Each track of a toy truck is pulled by one small wheel at the rear. This is that wheel, 400,000 a year.

Shaft: steel, 1.5 mm, knurled at its end, which lies 1.7 mm outside the belt's middle plane. The wheel has to stay on it without play.

Belt: rubber, 6 mm wide and 0.85 mm thick without its tread. When fitted, its inner lugs have a pitch of 3.9 mm along the belt's mid-thickness. A lug is 1.2 mm wide across the belt and 0.9 mm high, and narrows from 2.2 mm at its root to 1.1 mm at its tip.

Room: the hull's side is 4.1 mm inside the belt's middle plane. The next wheel leaves space for a radius of 4.5 mm.

Duty: 170 rpm, 1.1 mN m running and 3.1 mN m at stall, indoors. One turn should move the belt 20 to 25 mm.

Six lugs a turn move the belt 6 × 3.9 = 23.4 mm. That puts its mid-thickness at a radius of 3.7 mm, so the wheel's discs get 3.3 mm.

At stall the belt pulls with 3.1 / 3.7 = 0.8 N, too much to trust to friction on a lightly stretched belt. A six-tooth sprocket therefore stands in the groove between the discs. Its gaps are 1.2 mm wide at the floor and open at 31 degrees, the slope of the lugs. The floor lies at a radius of 2.2 mm, which leaves 0.2 mm under the lug's tip. The groove is 1.6 mm wide for lugs of 1.2 mm, so the discs guide the belt as well.

ABS, injection moulded, takes the knurled shaft in a 1.48 mm bore, 4.6 mm deep. Four slides close round the wheel, since the sprocket's gaps can't be freed by two. The outer face has a ring-shaped recess with six small blocks in it.

CAD program (build123d, mm):

```python
"""Drive wheel. Its inner face lies on z = 0 and z runs outward; the belt's middle plane is at z = 2.9.

TRACK_Y, WHEEL_Y and SHAFT_Y are measured from the middle of the truck.
"""

from math import radians, tan
from build123d import *

DRAFT = 0.7
PRESS = 0.013  # interference in ABS, as a share of the diameter; steel pins are knurled on top of it
LEAD = 0.2  # lead-in of small holes and pegs
FILLET = 0.3
DRIVE = (20.8, 8, 3.3)
AXLE_X, AXLE_Z, DRIVE_R = DRIVE
TRACK_Y = 16.3
SPROCKET_TEETH, SPROCKET_TIP, SPROCKET_ROOT = 6, 3.2, 2.2  # in the drive wheel's groove; teeth and the stretched belt's lugs both have a pitch of 3.9
SPROCKET_GAP, SPROCKET_FLANK = 1.2, 31  # a gap's width at its floor, and the angle of its flanks
WHEEL_W, GROOVE_W, GROOVE_DEPTH = 5.8, 1.6, 1.1
WHEEL_Y = TRACK_Y - WHEEL_W / 2
DRIVE_DISH_R = 2.5
WHEEL_BOLTS = 6
SHAFT_D = 1.5
SHAFT_Y = 4
SHAFT_LENGTH = 14
DRIVE_BORE_DEPTH = SHAFT_Y + SHAFT_LENGTH - WHEEL_Y


def about(middle, size):
    return (middle - size / 2, middle + size / 2)


def lean(height, draft=DRAFT):
    return abs(height) * tan(radians(draft))


def outline(corners, plane, r=0):
    """A polygon; a corner's third number, or r, rounds it."""
    with BuildSketch(plane) as sketch:
        with BuildLine():
            Polyline([c[:2] for c in corners], close=True)
        make_face()
        for c in corners:
            if radius := (c[2] if len(c) > 2 else r):
                fillet(sketch.vertices().sort_by_distance((*c[:2], 0))[0], radius)
    return sketch.sketch


def turned(profile, plane, mode=Mode.ADD):
    """Revolves (radius, height) corners about the plane's normal."""
    section = Plane(plane.origin, x_dir=plane.x_dir, z_dir=-plane.y_dir)
    return revolve(outline(profile, section), Axis(plane.origin, plane.z_dir), mode=mode)


def bore(plane, d, z, lead=LEAD, draft=0):
    """A hole from its mouth z[0], where it has a lead-in, to z[1]."""
    way = 1 if z[1] > z[0] else -1
    mouth = [(d / 2 + lead, z[0]), (d / 2, z[0] + way * lead)] if lead else [(d / 2, z[0])]
    return turned([(0, z[0]), *mouth, (d / 2 - lean(z[1] - z[0], draft), z[1]), (0, z[1])], plane, Mode.SUBTRACT)


def tight(d):
    return round(d * (1 - PRESS), 2)


def twin_disc(radius, depth=GROOVE_DEPTH):
    """The rim of a wheel from its inner face to its outer: two discs and the groove for the belt's lugs."""
    near, far = about(WHEEL_W / 2, GROOVE_W)
    return [(radius, 0, 0.25), (radius, near - 0.1), (radius - depth, near, FILLET), (radius - depth, far, FILLET), (radius, far + 0.1), (radius, WHEEL_W, 0.3)]


with BuildPart() as wheel:
    face = [(DRIVE_DISH_R, WHEEL_W), (DRIVE_DISH_R - 0.05, WHEEL_W - 0.5), (DRIVE_DISH_R - 0.55, WHEEL_W - 0.5), (DRIVE_DISH_R - 0.6, WHEEL_W, 0.2), (0, WHEEL_W)]
    turned([(0, 0), *twin_disc(DRIVE_R, DRIVE_R - SPROCKET_ROOT + FILLET), *face], Plane.XY)
    with BuildSketch(Plane.XY.offset(WHEEL_W / 2)) as sprocket:
        Circle(SPROCKET_TIP)
        floor, mouth = SPROCKET_GAP / 2, SPROCKET_GAP / 2 + lean(SPROCKET_TIP - SPROCKET_ROOT, SPROCKET_FLANK)
        with PolarLocations(0, SPROCKET_TEETH):
            Polygon((SPROCKET_ROOT, -floor), (SPROCKET_TIP, -mouth), (SPROCKET_TIP, mouth), (SPROCKET_ROOT, floor), align=None, mode=Mode.SUBTRACT)
        fillet(sprocket.vertices(), LEAD)
    extrude(amount=GROOVE_W / 2 + 0.2, both=True)
    with BuildSketch(Plane.XY.offset(WHEEL_W - 0.5)):
        with PolarLocations(DRIVE_DISH_R - 0.3, WHEEL_BOLTS):
            Rectangle(1, 0.7)
    extrude(amount=0.4)
    bore(Plane.XY, tight(SHAFT_D), (0, DRIVE_BORE_DEPTH))

result = wheel.part
```
